400 a year are needed of this piston, which drives the rod of a vacuum valve both ways by air. Distances run from the cylinder head's inner face, where the piston stops when shut.

- Stroke: 22.5 mm, ending on a ledge at 33.5 mm
- Cylinder: 50 mm bore; inside the ledge a pocket 44 mm wide and 3.5 mm deep
- Rod: 11.94 mm, end tapped M4 and lying at 6 mm when shut; a picked shim, nominally 1 mm, goes under it
- Rod axis: up to 0.15 mm off the bore's; metal must not rub
- Opening air: through two 2 mm holes in the head, 23.6 mm off axis
- Shutting air: through a hole in the bore that begins at 31.7 mm; the seal must not reach it
- Seals: FKM O-rings, 44.12 × 2.62 mm outside, 11.5 × 2 mm on the rod
- Air: 4 to 5 bar, strength for 5.5 bar
- Can be held by a tool during fitting
- Mass: up to 60 g

Ledge and stroke fix the length: 33.5 − 22.5 = 11 mm. I turn the piston in aluminium 6061-T6, at about 43 g; steel would make it 126 g.

A 22 mm hub, 2 mm high, meets the head. It keeps the rest of the face clear of the air holes, so 4 bar starts the opening stroke with 0.4 × 1,583 mm² = 633 N.

The outside is 49.6 mm, which leaves 0.2 mm all round for the rod's offset. The seal groove ends 8.3 mm from the hub's face. When open, the seal therefore stops 0.9 mm short of the air hole.

The rod enters a socket 7 mm deep, with the shim below it. An O-ring in the socket stops air from passing through the screw hole.

An M4 screw's head and washer stand 4.5 mm high, too much for the 3.5 mm pocket. A recess 1.5 mm deep leaves 0.5 mm clear. Two 4 mm holes in the back take a pin spanner.

CAD program (build123d, mm):

```python
"""Piston. Its hub meets the head when shut, its crown the cylinder's ledge when open."""

from build123d import *

ROD_BORE = 12
CYL_BORE = 50
PISTON_T = 9
HUB_L = 2
SOCKET = 7


def half_section(points):
    """The sketch of a turned piece, from (radius, z) corners."""
    with BuildSketch(Plane.XZ) as section:
        Polygon(*points, align=None)
    return section.sketch


def groove(r, root, z, width):
    return [(r, z), (root, z), (root, z + width), (r, z + width)]


PISTON_L = HUB_L + PISTON_T
ROD_GROOVE = (ROD_BORE / 2 + 0.15, ROD_BORE / 2 + 1.55, -6.7, 2.7)
PISTON_GROOVE = (CYL_BORE / 2 - 0.2, CYL_BORE / 2 - 2.2, -8.3, 3.5)
PISTON_OUTSIDE = [(PISTON_GROOVE[0], -PISTON_L), (PISTON_GROOVE[0], -HUB_L), (11, -HUB_L), (11, 0)]
PISTON_HOLE = 4.5
PISTON_RECESS = 8
PISTON_SEAT = 9.5
SOCKET_GROOVE = (ROD_BORE / 2, ROD_GROOVE[1], -4.2, ROD_GROOVE[3])
SPANNER_D, SPANNER_DEPTH, SPANNER_HOLES = 4, 4, PolarLocations(15, 2).locations  # to hold it while its screw is turned

with BuildPart() as piston:
    revolve(half_section([(0, -PISTON_L), *PISTON_OUTSIDE, (0, 0)]))
    CounterBoreHole(PISTON_HOLE / 2, ROD_BORE / 2, SOCKET)
    for seat in (PISTON_GROOVE, SOCKET_GROOVE):
        revolve(half_section(groove(*seat)), mode=Mode.SUBTRACT)
    with Locations((0, 0, -PISTON_L)):
        Hole(PISTON_RECESS / 2, PISTON_L - PISTON_SEAT)
        with Locations(SPANNER_HOLES):
            Hole(SPANNER_D / 2, SPANNER_DEPTH)

result = piston.part
```
